We need the middle of a motor's housing: it holds the stator, takes its heat away and keeps both end shields in line.

Measure from the front end, rearward. The stator stack is steel, 55 ±0.04 across, and lies from 4 to 64. It must not slip at 1.1 N m, nor come loose with everything at 90 °C. An insulator 53 across stands out behind it. The front shield enters with a spigot 56.96 across and 3 long; the rear shield does the same from the far end, at 76.5. Both shields are 59.5 outside at the seams, and four M3 screws draw them together on this part. Nothing may stand out past the motor's 60 mm square face. The whole motor must stay light. Indoor use, in dust. 5,000 a year.

Heat and mass both point to aluminium. I turn the part from drawn 6063-T6 tube and paint it with the bore masked.

The stack is held by shrinking. The bore is 54.9 JS7, so the interference is 0.045 to 0.155. Warming from 20 to 90 °C costs 70 x 11.5e-6 x 55 = 0.044 of it: the loosest pair only just holds, a typical one keeps more than half. Heated to 180 °C, the bore grows 0.2 and clears even the largest stack.

Behind the stack the bore steps down to 54. That shoulder stops the tube at the right depth as it drops on, and still clears the 53 mm insulator. The wall is 2.3 over the stack.

Each end has a 57 recess for the spigot, 3.5 deep for a spigot of 3, so the shields bear on the tube's end faces and not on the bottom of the recess. Small chamfers lead the stack and the spigots in.

CAD program (CadQuery, mm):

```python
"""Housing tube. Origin at the front seam, which is its front end; rearward is -z.
Names ending in _Z are stations from the motor's mounting face, 12.5 ahead of that seam."""

import cadquery as cq

BODY_D = 59.5
FRONT_SEAM_Z = -12.5
REAR_SEAM_Z = -89
SEAM_EDGE, LEAD_IN = 0.2, 0.3
SHRINK = 0.1
SPIGOT_D = 57
RECESS_L = 3.5
TUBE_STOP_D = 54
STATOR_D = 55
LAMINATION_T = 0.5
LAMINATIONS = 120
STACK_FRONT_Z = -16.5
STACK_L = LAMINATIONS * LAMINATION_T
STACK_REAR_Z = STACK_FRONT_Z - STACK_L


def tube_profile():
    """(radius, z) down the outside and back up the bore, which has the stator's seat and stop, and a recess for each spigot"""
    body, recess, seat, stop = BODY_D / 2, SPIGOT_D / 2, (STATOR_D - SHRINK) / 2, TUBE_STOP_D / 2
    end, shoulder = REAR_SEAM_Z - FRONT_SEAM_Z, STACK_REAR_Z - FRONT_SEAM_Z
    return [(body - SEAM_EDGE, 0), (body, -SEAM_EDGE), (body, end + SEAM_EDGE), (body - SEAM_EDGE, end),
            (recess + LEAD_IN, end), (recess, end + LEAD_IN), (recess, end + RECESS_L), (stop, end + RECESS_L),
            (stop, shoulder), (seat, shoulder), (seat, -RECESS_L - LEAD_IN), (seat + LEAD_IN, -RECESS_L),
            (recess, -RECESS_L), (recess, -LEAD_IN), (recess + LEAD_IN, 0)]


tube = cq.Workplane("XZ").polyline(tube_profile()).close().revolve(360, (0, 0, 0), (0, 1, 0))

result = tube
```
